Design the body of a spring balancer that helps a handling arm's shoulder carry its load. Measure x from the trunnion axis, positive toward the rod.

- Two trunnion bosses, 69.8 mm in diameter, are welded on at x = 0 on opposite sides. Their inner faces are 100 mm from the centreline.
- A front flange is welded on at x = 330 and an end cap at x = −268. Both are made to suit the body, as is a lifting saddle on top.
- Inside, the body guides a compression spring of 190 mm outside diameter. A plastic guide band of 194.3 mm slides between about x = −257 and −24.
- The body swings between cheeks 250 mm apart.
- The springs push the front flange away from the trunnions with up to 24 kN.
- Indoor use, greased inside; 150 a year.

A long, smooth bore with little load suits cold-drawn S355 tube, 210 mm outside with an 8 mm wall, sawn to 598 mm. It leaves 20 mm to each cheek.

Welding pulls a tube out of round, so the bore is honed afterwards, from 194 to 194.5 mm. That gives the guide band 0.2 mm of play and the spring 2.25 mm all round. A drawn bore of this size can be about 1 mm out either way, and one that starts above 194.5 mm would never clean up, so the tube is ordered for honing, with a bore of 194 mm at most.

Each boss gets a flat-bottomed seat, 70 mm along the tube, 64 mm round it and 5 mm deep at the crown. It places the boss before welding and leaves 2.75 mm of wall, so the bore stays closed. A 5 mm tube wall would give a seat only 2 mm deep.

The section through the seats is the weakest, at about 4,500 mm²: 24,000 / 4,500 = 5.3 MPa. The wall is there for welding and seating, not for strength.

The model, in CadQuery:

```python
"""Barrel."""

import cadquery as cq

BARREL_D, BARREL_WALL, BARREL_X = 210, 8, (-268, 330)  # cold-drawn tube, EN 10305-1
TUBE_BORE = BARREL_D - 2 * BARREL_WALL
BARREL_BORE = TUBE_BORE + 0.5  # honed after welding
BOSS_D, BOSS_Y = 70, (100, 122)

barrel = (
    cq.Workplane("YZ", origin=(BARREL_X[0], 0, 0))
    .circle(BARREL_D / 2)
    .circle(BARREL_BORE / 2)
    .extrude(BARREL_X[1] - BARREL_X[0])
)

# blind seats
seat = (
    cq.Workplane("XZ", origin=(0, -BOSS_Y[0], 0))
    .circle(BOSS_D / 2)
    .extrude(BOSS_Y[1] - BOSS_Y[0])
)

result = barrel.cut(seat).cut(seat.mirror("XZ"))
```
